Two of these pieces, one on each side, hang the ankle servo under a robot's shin. Take the screw hole in the end of the shin's cross piece as datum. That end face stands 2 mm further out than the servo's side; the hole takes a 2 mm screw, and 4.7 mm to each side is a pocket of 3.85 × 2.85 mm, 2.3 mm deep, tapered 8 degrees. The cross piece ends 3.5 mm below the datum and the servo's flat end begins at 5 mm; four screw heads stand 0.26 mm out of the cross piece into that gap. The knee's arms sit on the same end faces and end 3.5 mm above the datum. The servo is 26 mm wide between its sides, with screw holes 7.5 mm below the datum and 10.5 mm to each side. If the foot jams, the servo turns against the pair with 1.1 N m. Indoor use; eight a year.

Each cheek steps from the cross piece's end down to the servo's side, 2 mm further in, and carries half of 1.1 N m. I choose sintered PA12, lying flat, since the step, lugs and flange all come in one piece. The shape is symmetrical, so the same cheek fits both sides.

A pad, 4 mm out from the servo's side, takes the screw into the cross piece. Two tapered lugs under it wedge into the pockets and carry 0.55 N m / 9.4 mm = 59 N each.

The plate on the servo is 27 mm wide and 1.7 mm thick. Its two case screws, 21 mm apart, take 26 N each. Their heads are sunk 0.8 mm, over 0.9 mm of nylon.

A flange 1.15 mm thick reaches 12.9 mm into the 1.5 mm gap above the servo and nearly meets its twin. The servo's flat end bears on it, so the robot's weight doesn't rest on the case screws alone. Under the cross piece's screw heads the flange has only 1.5 - 1.15 - 0.26 = 0.09 mm to spare, less than sintering holds, so try each cheek in place and file the flange's upper face where a head rubs.

The part in build123d (millimetres):

```python
"""Shin cheek: the cross piece's screw lies on the z axis, the servo's side on z = 0, and +y is up."""

from build123d import *

SERVO_HALF = 13
SERVO_HOLE_PITCH, SERVO_HOLE_INSET = 21, 2.5
CLEAR_D = 2.3
HEAD_SEAT_D = 4.2
YOKE_HALF = 15
BASE_THICK = 7
LUG_SIZE, LUG_CORNER, LUG_PITCH, LUG_LENGTH, LUG_TAPER = (4, 3), 0.9, 9.4, 1.8, 8  # a cheek's pair carries half the stall torque; the screw between them wedges them home
CHEEK_THICK, CHEEK_SEAT, CHEEK_PAD, CHEEK_GRIP = 1.7, 0.9, 4, 6.5
SHIN_GAP = 1.5


def row(count, pitch):
    return [(k - (count - 1) / 2) * pitch for k in range(count)]


def top_edges(part):
    return part.faces().sort_by(Axis.Z)[-1].outer_wire().edges()


def lug():
    with BuildPart() as tenon:
        with BuildSketch():
            RectangleRounded(*LUG_SIZE, LUG_CORNER)
        extrude(amount=LUG_LENGTH, taper=LUG_TAPER)
        chamfer(top_edges(tenon), 0.3)
    return tenon.part


gap = SHIN_GAP
holes = row(2, SERVO_HOLE_PITCH)
flange = True

start, servo = -BASE_THICK / 2 - 0.1, -BASE_THICK / 2 - gap
left, right, step = holes[0] - 3, holes[1] + 3, YOKE_HALF - SERVO_HALF
pad = [(7, BASE_THICK / 2 - 0.2), (7, start + 1), (4, servo - 3.5)]
with BuildPart() as cheek:
    with BuildSketch() as plate:
        with Locations((left, start)):
            Rectangle(right - left, start - servo + CHEEK_GRIP, align=(Align.MIN, Align.MAX))
        fillet(plate.vertices().group_by(Axis.Y)[0], 3)
    extrude(amount=CHEEK_THICK)
    with BuildSketch(Plane.XY.offset(step)) as outline:
        Polygon(*pad[::-1], *[(-x, y) for x, y in pad], align=None)
        fillet(outline.vertices(), 1.5)
    extrude(amount=CHEEK_PAD - step)
    fillet(top_edges(cheek), 0.6)
    with BuildSketch(Plane.XY.offset(CHEEK_THICK)):
        add(outline.sketch_local)
        split(bisect_by=Plane.XZ.offset(-start), keep=Keep.TOP)
    extrude(amount=step - CHEEK_THICK)
    if flange:  # meets the other cheek's flange across the servo's end
        with Locations((left, servo, 0)):
            Box(right - left, gap - 0.35, SERVO_HALF - 0.1, align=(Align.MIN, Align.MIN, Align.MAX))
    with Locations((0, 0, CHEEK_PAD)):
        Hole(CLEAR_D / 2)
    with Locations(*[(x, servo - SERVO_HOLE_INSET, CHEEK_THICK) for x in holes]):
        CounterBoreHole(CLEAR_D / 2, HEAD_SEAT_D / 2, CHEEK_THICK - CHEEK_SEAT, CHEEK_THICK)
    with Locations(*[Pos(x, 0, step) * Rot(180, 0, 0) for x in row(2, LUG_PITCH)]):
        add(lug())

result = cheek.part
```
